The body of a servo motor holds a hot stator, joins the two end pieces and sheds the heat to 40 °C air. Distances run from its rear end: the stator, steel and 74 mm outside, lies from 21.7 to 58.7 mm, its 72 mm resin tail reaches back to 12.6 mm, and a 2 mm square key at the bottom stands out to 36.9 mm radius; end pieces with 73.92 mm spigots, 5 mm long, sit at 0 and 72.2 mm, each with four M4 screws on an 83 mm circle 31 degrees off the flats, and four M3 screws enter the rear at the mirrored places. On top, a connector's 13.7 x 6.2 mm skirt enters at 10.4 mm between two M2.5 screws 22 mm apart; an earth terminal needs an M3 thread 30 mm from the axis; M5 heads on a 90 mm circle must pass outside; peak torque is 7.1 N m, and 40,000 are made a year.

The outline is the same along the whole length, so I extrude the body in 6063-T6, which conducts heat well and needs no draft. Eight lobes carry the end threads. Between them, grooves of 6.3 mm radius clear the M5 heads by 2 mm and leave 1.7 mm of wall.

Stator and spigots sit in bores of 73.92 mm on one axis, so they share a centre. The stator is then 0.08 mm tight, about 75 MPa of hoop stress cold on average round the body. The thin walls at the grooves carry the same pull as the thick lobes. The body stretches like an even wall of about 3.8 mm, so the 1.7 mm at the grooves sees 2.2 times the average, about 170 MPa, which is the least yield of 6063-T6 and leaves no margin. A groove that yields doesn't let go, though: the stator limits the stretch to 0.25 mm all round, and the wall goes on pulling at its yield. Heat loosens that grip, so behind the stop shoulder I leave a 72.2 mm land with a 0.1 mm gap for adhesive round the resin tail. A broached keyway in the land takes the key.

The earth thread sits in an inward rib of the extrusion, bored away except for 6.5 mm behind the stator. The connector's window is 14 x 6.5 mm, and its screw holes stay blind, because they lie outside the seal. Two bands of 0.1 mm flutes mark each side face.

The model, in build123d:

```python
"""Frame. Its Z starts at its rear end, and Y is up.
The negative stations below count from the motor's mounting face, 82.2 in front of that end."""

from math import cos, hypot, radians, sin, tan
from build123d import *

TAP_MOUTH = 0.4
TAP_SPARE = 3
PITCH = {2: 0.4, 2.5: 0.45, 3: 0.5, 4: 0.7, 5: 0.8}
FLANGE_T = 8
LAND_H = 2
BODY, LEDGE, LOBE_R, GROOVE_R = 79.4, 25.5, 4.2, 6.3
FRAME_L, FRAME_EDGE = 72.2, 0.3
FRAME_FRONT = -FLANGE_T - LAND_H
FRAME_REAR = FRAME_FRONT - FRAME_L
FLUTES, FLUTE_FIRST, FLUTE_PITCH, FLUTE_DEPTH = 8, 14.4, 0.8, 0.1
TIE_PCD, TIE_ANGLE = 83, 31
TIE_M = 4
TIE_TAP = 10
COVER_M = 3
COVER_TAP = 7.5
STATOR_D, SHRINK_FIT = 74, 0.08  # the fit centres and cools the stator, and a key clocks it
FRAME_BORE = STATOR_D - SHRINK_FIT
MOUTH = (0.9, 1.2)  # the bore's lead-in: wider by, long
STOP_BORE, UNDERCUT = 72.2, (0.4, 1.6)  # the land that the stator stops on, and its undercut: wider by, long
RAW_BORE, KEYWAY_PLAY = 71.2, 0.05  # the bore as extruded, and the play of the stator's key
EARTH_R, EARTH_RIB_W, EARTH_RIB_ROOT, EARTH_RIB_FRONT = 30, 6.5, 1.5, -70.4  # an extruded rib, left standing behind the stator for the earth screw
EARTH_ANGLE = 0
EARTH_M = 3
WINDOW_L, WINDOW_W, WINDOW_R = 14, 6.5, 2.5
SPIGOT_H = 5
REAR_SEAT = SPIGOT_H + 0.3
SHEETS = 74
SHEET_T = 0.5
STACK = SHEETS * SHEET_T
STACK_FRONT = -23.5
STACK_REAR = STACK_FRONT - STACK
STATOR_KEY = 2
STATOR_KEY_AT = 34.9
STATOR_KEY_ANGLE = 270
POWER_AT = -71.8
POWER_SCREWS = 22
POWER_M = 2.5
POWER_TAP = 3.4
POWER_SPARE = 1.6


def polar(r, angle):
    return r * cos(radians(angle)), r * sin(radians(angle))


def around(d, count, start):
    return [polar(d / 2, start + k * 360 / count) for k in range(count)]


def turned(points, angle):
    """The points (x, y, ...) turned about the origin."""
    c, s = cos(radians(angle)), sin(radians(angle))
    return [(x * c - y * s, x * s + y * c, *rest) for x, y, *rest in points]


def fourfold(octant):
    """A whole outline from the corners between 0 and 45 degrees."""
    quarter = octant + [(y, x, r) for x, y, r in reversed(octant) if x != y]
    return [p for k in range(4) for p in turned(quarter, 90 * k)]


def rounded(corners, plane=Plane.XY):
    """A sketch from corners (x, y, radius)."""
    with BuildSketch(plane) as sketch:
        Polygon(*[(x, y) for x, y, r in corners], align=None)
        for radius in sorted({r for x, y, r in corners if r}):
            fillet([sketch.vertices().sort_by_distance((x, y, 0))[0] for x, y, r in corners if r == radius], radius)
    return sketch.sketch


def half_section(points):
    """A sketch to revolve about Z, from points (diameter, z)."""
    with BuildSketch(Plane.XZ) as sketch:
        Polygon(*[(d / 2, z) for d, z in points], align=None)
    return sketch.sketch


def drilled_depth(m, depth, spare=TAP_SPARE):
    return depth + spare * PITCH[m]


def tapped_hole(m, depth, mouth=TAP_MOUTH, angle=90, spare=TAP_SPARE):
    """A blind tapped hole into -Z, with its countersink and the drill's point."""
    core, floor = m - PITCH[m], -drilled_depth(m, depth, spare)
    with BuildPart(mode=Mode.PRIVATE) as hole:
        revolve(half_section([(0, 0), (m + mouth, 0), (m, -mouth / 2 / tan(radians(angle / 2))), (m, -depth), (core, -depth), (core, floor), (0, floor - core / 2 / tan(radians(70)))]), Axis.Z)
    return hole.part


def body_corners(width):
    """Eight lobes, and four grooves that clear the mounting screws."""
    grow = (width - BODY) / 2
    return fourfold([(width / 2, LEDGE + grow, LOBE_R + grow), (LEDGE + grow, LEDGE + grow, GROOVE_R - grow)])


TIE_HOLES = around(TIE_PCD, 4, -TIE_ANGLE)
COVER_HOLES = around(TIE_PCD, 4, TIE_ANGLE)
EARTH_HOLE = polar(EARTH_R, EARTH_ANGLE)


def frame_flutes():
    """Two bands of fine flutes on each side face."""
    flutes = [(BODY / 2 - FLUTE_DEPTH * (k % 2), FLUTE_FIRST + k * FLUTE_PITCH / 2) for k in range(2 * FLUTES + 1)]
    with BuildSketch() as bands:
        Polygon(*flutes, (BODY, flutes[-1][1]), (BODY, FLUTE_FIRST), align=None)
        mirror(about=Plane.XZ)
        mirror(about=Plane.YZ)
    return bands.sketch


def frame_hollow():
    """The extrusion's hollow, with the rib for the earth screw."""
    with BuildSketch() as hollow:
        Circle(RAW_BORE / 2)
        with PolarLocations(EARTH_R + EARTH_RIB_W, 1, EARTH_ANGLE):
            SlotCenterToCenter(2 * EARTH_RIB_W, EARTH_RIB_W, mode=Mode.SUBTRACT)
        fillet([v for v in hollow.vertices() if hypot(v.X, v.Y) > RAW_BORE / 2 - 0.01], EARTH_RIB_ROOT)
    return hollow.sketch


def frame_bore():
    """From the front end: the stator's seat, its shoulder and the land up to the earth rib; then the rear spigot's seat."""
    shoulder, mouth, undercut = STACK_REAR - FRAME_REAR, FRAME_BORE + MOUTH[0], FRAME_BORE + UNDERCUT[0]
    front = [(mouth, FRAME_L), (FRAME_BORE, FRAME_L - MOUTH[1]), (FRAME_BORE, shoulder + UNDERCUT[1]), (undercut, shoulder + UNDERCUT[1] / 2), (undercut, shoulder), (STOP_BORE, shoulder),
             (STOP_BORE, EARTH_RIB_FRONT - FRAME_REAR)]
    rear = [(FRAME_BORE, REAR_SEAT), (FRAME_BORE, MOUTH[1]), (mouth, 0)]
    return front, rear


top = Plane(origin=(0, BODY / 2, POWER_AT - FRAME_REAR), x_dir=(1, 0, 0), z_dir=(0, 1, 0))
front, rear = frame_bore()
with BuildPart() as frame:
    extrude(rounded(body_corners(BODY)), amount=FRAME_L)
    chamfer(frame.edges().filter_by(Plane.XY), FRAME_EDGE)
    extrude(frame_flutes(), amount=FRAME_L, dir=(0, 0, 1), mode=Mode.SUBTRACT)
    extrude(frame_hollow(), amount=FRAME_L, mode=Mode.SUBTRACT)
    revolve(half_section([(0, FRAME_L), *front, (0, front[-1][1])]), Axis.Z, mode=Mode.SUBTRACT)
    revolve(half_section([(0, REAR_SEAT), *rear, (0, 0)]), Axis.Z, mode=Mode.SUBTRACT)
    # keyway for the stator and hole for the earth screw
    with PolarLocations(STATOR_KEY_AT, 1, STATOR_KEY_ANGLE):
        Box(STATOR_KEY + KEYWAY_PLAY / 2, STATOR_KEY + KEYWAY_PLAY, FRAME_L, align=(Align.MIN, Align.CENTER, Align.MIN), mode=Mode.SUBTRACT)
    with Locations(EARTH_HOLE):
        Hole(EARTH_M / 2)
    add([Pos(x, y, z) * Rot(turn, 0, 0) * tapped_hole(TIE_M, TIE_TAP) for x, y in TIE_HOLES for z, turn in ((FRAME_L, 0), (0, 180))], mode=Mode.SUBTRACT)
    add([Pos(x, y) * Rot(180, 0, 0) * tapped_hole(COVER_M, COVER_TAP) for x, y in COVER_HOLES], mode=Mode.SUBTRACT)
    # window for the leads' plug; the receptacle's screws lie outside its seal, so their holes are blind
    with BuildSketch(top):
        RectangleRounded(WINDOW_L, WINDOW_W, WINDOW_R)
    extrude(amount=-8, mode=Mode.SUBTRACT)
    add([top * Pos(way * POWER_SCREWS / 2, 0) * tapped_hole(POWER_M, POWER_TAP, spare=POWER_SPARE) for way in (-1, 1)], mode=Mode.SUBTRACT)

result = frame.part
```
